Two of these turn a BT30 tool holder with its spindle. Radii are from the spindle axis, heights from the gauge face.

- Seat: a slot across the gauge face, 15.92 mm wide and 4 mm deep, ending at radius 26.6 mm with 4 mm corner radii and a 0.5 mm root radius.
- Fixing point: an M4 tapped hole at radius 21.5 mm, threaded 8 mm deep.
- Around it: a rim of 54 mm bore, 6 mm high. Nothing may stand above the rim.
- Holder: slots 16.1 mm wide in a 46 mm flange whose face sits 2 mm above the gauge face. BT30 keeps the key at least 16.5 mm from the axis.
- Load: 20 N m in either direction, possibly all on one key.
- The operator pushes holders on by hand. Worn keys are changed from the front.
- 3,000 a year.

The key has to fill its slot, guide the holder in and survive one-sided tapping peaks. It is 15.9 mm wide, leaving 0.02 mm in the seat and 0.2 mm in the holder, and 10 mm high, so its top is flush with the rim.

The flank touches the holder over about 5.6 x 3 mm. At a radius of 19.7 mm, 20 N m gives 1,015 N, or 60 N/mm². Milled 42CrMo4, hardened and ground on its flanks, takes that and resists wear.

The outer corners are rounded to 4 mm. Square ones would reach radius 27.7 mm and strike the rim at 27 mm. A 1 mm chamfer on top leads the holder on, and 0.5 mm underneath clears the slot's root. The M4 screw's head sits in a 4.2 mm counterbore, below the rim. Its 4.5 mm hole lets the key shift by 0.25 mm, so a key that reached in to 16.5 mm could be fitted 16.25 mm from the axis, inside BT30's limit of 16.5 mm. The inner end is therefore cut back by 0.4 mm, to 16.9 mm, and stays at least 16.65 mm from the axis wherever the screw catches the key. The top chamfer is only 0.6 mm wide at that end, which leaves 0.25 mm of top face beside the counterbore.

The model, in OpenSCAD:

```openscad
// Drive key. X points away from the spindle's axis; the chamfer on top leads the holder's slot in.
// The origin is the middle of the underside, 21.5 mm from the spindle's axis and 4 mm below the gauge face.

$fn = 96;

EDGE = 0.5;
BIG_EDGE = 1;
NOTCH_DEEP = 6;
GAUGE_AT = NOTCH_DEEP;
DOG_W = 15.9;
DOG_L = 10;
DOG_R = 4;
DOG_BACK = 0.4; // the inner end is cut back by more than the screw hole's play of 0.25
DOG_SEAT_DEEP = 4;
DOG_HOLE = 4.5;
DOG_SINK = 7.5;
DOG_SINK_H = 4.2;
DOG_H = GAUGE_AT + DOG_SEAT_DEEP;

eps = 0.01;

// Rounded on the +X side only; the cut at the inner end takes up part of the chamfers there
module outline(inset = 0) {
    inner = max(inset, DOG_BACK);
    hull() {
        translate([-DOG_L / 2 + inner, -DOG_W / 2 + inset])
            square([DOG_L - DOG_R - inner, DOG_W - 2 * inset]);
        for (side = [-1, 1])
            translate([DOG_L / 2 - DOG_R, side * (DOG_W / 2 - DOG_R)])
                circle(r = DOG_R - inset);
    }
}

module body() {
    hull() {
        linear_extrude(eps)
            outline(EDGE);
        translate([0, 0, EDGE])
            linear_extrude(DOG_H - EDGE - BIG_EDGE)
                outline();
        translate([0, 0, DOG_H - eps])
            linear_extrude(eps)
                outline(BIG_EDGE);
    }
}

module key() {
    difference() {
        body();
        translate([0, 0, -eps])
            cylinder(d = DOG_HOLE, h = DOG_H + 2 * eps);
        translate([0, 0, DOG_H - DOG_SINK_H])
            cylinder(d = DOG_SINK, h = DOG_SINK_H + eps);
    }
}

key();
```
